- Front panel of a power subrack's distribution section: covers the wiring and lets two groups of breakers through.
- Datum: front plane, subrack's lower edge, middle of the width.
- Rack ears: inner edges 440 mm apart.
- Side plates, behind the panel: inner faces 437 apart.
- Below: a rail whose top is 179 up and which runs 20 back. Top of the subrack: 265.9.
- Behind the upper edge: the top cover's front flange, over the whole width and 14 down from the top, its face 1.5 behind the datum.
- Breaker noses: two groups, each 45 wide and 54 high, centred at ±164.5 and 222 up, standing 1.5 proud.
- Cover strips, 12 × 58, are stuck behind the panel beside each group, centred 29 either side of the group's middle.
- M3 threads at ±210, 188.5 and 257.5 up; their seats are 1.5 behind the datum.
- A hand may lean on it with 50 N. It must be earthed.
- Seen by the customer; 2,000 a year.

With seats 1.5 mm behind the front plane, 1.5 mm galvanised sheet comes out flush. It is laser cut, folded once and powder coated, with bare metal left under the toothed washers that earth it.

The face is 439.2 wide, 0.4 clear of each ear, and its lower edge stands 0.4 above the rail. Flat sheet on four corner screws would give some 15 mm under a hand. The lower edge is therefore turned back 18 mm, which still fits above the rail. That flange alone has 1.5 × 18³ / 12 = 729 mm⁴ and bends 50 × 420³ / (48 × 210,000 × 729) = 0.5 mm. The upper edge lies against the top cover's flange and needs no fold.

The windows are 57 × 56. That leaves 1 mm above and below the noses. At the sides it leaves 6.5 mm of sheet for each strip to stick to, and the strips close the rest.

The model, in CadQuery:

```python
"""Panel."""

import math

import cadquery as cq

HEIGHT = 265.9
WIDTH = 440
T = 1.5
SIDE = WIDTH / 2
INNER = SIDE - T
RAIL_D = 20
PANEL_Z = 179
COVER_X, PANEL_SCREWS = 210, (188.5, 257.5)
BREAKER_X = 164.5
BREAKER_Z = 222
WINDOW = (57, 56)


def flange(low, length, height, t):
    """A right-angle bend and its leg; low is the height of the edge where the bend starts, on the outer face."""
    c = math.sqrt(0.5)
    return (
        cq.Workplane("YZ")
        .moveTo(0, low)
        .threePointArc((2 * t * (1 - c), low - 2 * t * c), (2 * t, low - 2 * t))
        .lineTo(height, low - 2 * t)
        .lineTo(height, low - t)
        .lineTo(2 * t, low - t)
        .threePointArc((2 * t - t * c, low - t * c), (t, low))
        .close()
        .extrude(length / 2, both=True)
    )


low = PANEL_Z + 0.4 + 2 * T
result = (
    cq.Workplane("XZ")
    .moveTo(0, (low + HEIGHT) / 2)
    .rect(2 * (SIDE - 0.4), HEIGHT - low)
    .extrude(-T)
    .union(flange(low, 2 * INNER - 1, RAIL_D - 2, T))  # stiffens the lower edge
    .pushPoints([(s * BREAKER_X, BREAKER_Z) for s in (-1, 1)])
    .rect(*WINDOW)
    .cutBlind(-T)
    .pushPoints([(s * COVER_X, z) for s in (-1, 1) for z in PANEL_SCREWS])
    .circle(3.4 / 2)
    .cutBlind(-T)
)
```
